An internal cable plugs into a receptacle on a server card. The receptacle has nothing for the plug's latches to hold, so a separate piece must guide the plug and take its pull. Datum, in mm: the receptacle's front face (y, toward the plug), its middle (x) and the board's top (z).

- Plug: needs a passage 17.5 wide and 8.3 high. Its two latches rise into openings of 2.4 x 1.2 at x ±2.9, y 9.3.
- Receptacle: 17.4 wide, 5.35 high. On its top, two cheeks 0.5 high and 10.1 apart run back 6.9 from the front.
- Board: 1.57 thick, with plated 0.8 holes at x ±8.9, y 2.7 and 8.7. At most 2.67 may stand out below.
- Pull on the cable: 49 N along y.
- It must bear the soldering oven that the receptacle goes through.
- Quantity: 100,000 a year.

Nickel silver solders without plating and is strong as strip, so the piece is a 0.3 mm folded shell from a progressive die, tumbled afterwards.

It is 18.1 mm wide and 8.6 mm high, which leaves the plug its 17.5 x 8.3 mm. Four pointed legs, 0.55 x 0.3 mm, drop into the holes with 0.17 mm to spare across their corners and reach 0.63 mm past the board. The feet of the walls are soldered too.

A 10 mm hood steps down from the roof onto the receptacle, and the cheeks centre it within 0.05 mm a side. Ribs pressed outward stiffen both walls and the roof.

The weakest place is the 0.8 mm land in front of each latch window. With 24.5 N over 2.4 mm it sees 24.5 x 2.4 / 8 / (0.3 x 0.8² / 6) = 230 MPa, which half-hard strip bears. The latch positions should be tried with a real plug.

The part in CadQuery (millimetres):

```python
"""Latch shell."""

from math import radians, tan
import cadquery as cq

HOUSING_H = 5.35
SHELL_T, SHELL_R, SHELL_W, SHELL_H, SHELL_FROM, SHELL_TO = 0.3, 0.3, 18.1, 8.6, 0.5, 10.7
HOOD_W, HOOD_ROOT, HOOD_END, HOOD_ANGLE = 10, 0, -6.8, 60
HOOD_DROP = SHELL_H - SHELL_T - HOUSING_H
CATCH_X, CATCH_Y, CATCH_W, CATCH_L = 2.9, 9.3, 2.4, 1.2  # the plug's latch is an estimate
RIB_L, RIB_W, RIB_H, RIB_Z, ROOF_RIB_L, ROOF_RIB_Y = 7, 0.5, 0.3, 5.6, 12, 7.4
LEG_YS = (2.7, 8.7)
LEG_W = 0.55
LEG_L = 2.2
LEG_TIP = 0.4

LEG = [(-LEG_W / 2, 0), (-LEG_W / 2, LEG_TIP - LEG_L), (-LEG_TIP / 2, -LEG_L), (LEG_TIP / 2, -LEG_L), (LEG_W / 2, LEG_TIP - LEG_L), (LEG_W / 2, 0)]

half = SHELL_T / 2
x, z = SHELL_W / 2 - half, SHELL_H - half
middle, foot = (SHELL_FROM + SHELL_TO) / 2, HOOD_ROOT - HOOD_DROP / tan(radians(HOOD_ANGLE))
ribs = [(cq.Plane((side * x, middle, RIB_Z), (0, 1, 0), (side, 0, 0)), RIB_L) for side in (-1, 1)]
ribs.append((cq.Plane((0, ROOF_RIB_Y, z), (1, 0, 0), (0, 0, 1)), ROOF_RIB_L))

# walls and roof
length = SHELL_TO - SHELL_FROM
inside = (
    cq.Workplane("XY", origin=(0, middle, 0))
    .box(SHELL_W - 2 * SHELL_T, length, SHELL_H - SHELL_T, centered=(True, True, False))
    .edges("|Y and >Z")
    .fillet(SHELL_R)
)
shell = (
    cq.Workplane("XY", origin=(0, middle, 0))
    .box(SHELL_W, length, SHELL_H, centered=(True, True, False))
    .edges("|Y and >Z")
    .fillet(SHELL_R + SHELL_T)
    .cut(inside)
)

# hood, with an inside radius at each bend
mitre = half * tan(radians(HOOD_ANGLE / 2))
low = z - HOOD_DROP
top_root, top_foot = (HOOD_ROOT - mitre, z + half), (foot - mitre, low + half)
under_root, under_foot = (HOOD_ROOT + mitre, z - half), (foot + mitre, low - half)


def bend_edges(*points):
    """Selects the edges across the hood at two corners of its profile."""
    first, second = [cq.selectors.NearestToPointSelector((0, *point)) for point in points]
    return first + second


hood = (
    cq.Workplane("YZ")
    .polyline([
        (SHELL_FROM, z + half), top_root, top_foot, (HOOD_END, low + half),
        (HOOD_END, low - half), under_foot, under_root, (SHELL_FROM, z - half),
    ])
    .close()
    .extrude(HOOD_W / 2, both=True)
    .edges(bend_edges(top_root, under_foot))
    .fillet(SHELL_R + SHELL_T)
    .edges(bend_edges(under_root, top_foot))
    .fillet(SHELL_R)
)
shell = shell.union(hood)

for side in (-1, 1):
    for y in LEG_YS:
        leg = cq.Workplane("YZ", origin=(side * x, y, 0)).polyline(LEG).close().extrude(half, both=True)
        shell = shell.union(leg)

catches = (
    cq.Workplane("XY", origin=(0, 0, z))
    .pushPoints([(-CATCH_X, CATCH_Y), (CATCH_X, CATCH_Y)])
    .box(CATCH_W, CATCH_L, SHELL_T)
)
shell = shell.cut(catches)

for plane, length in ribs:  # embossed in both walls and in the roof
    outline = cq.Sketch().rect(length + 2 * RIB_H, RIB_W + 2 * RIB_H).vertices().fillet(0.2 + RIB_H)
    rib = cq.Workplane(plane).workplane(offset=half).placeSketch(outline).extrude(RIB_H, taper=45)
    recess = cq.Workplane(plane).workplane(offset=-half).placeSketch(outline).extrude(RIB_H, taper=45)
    shell = shell.union(rib).cut(recess)

result = shell
```
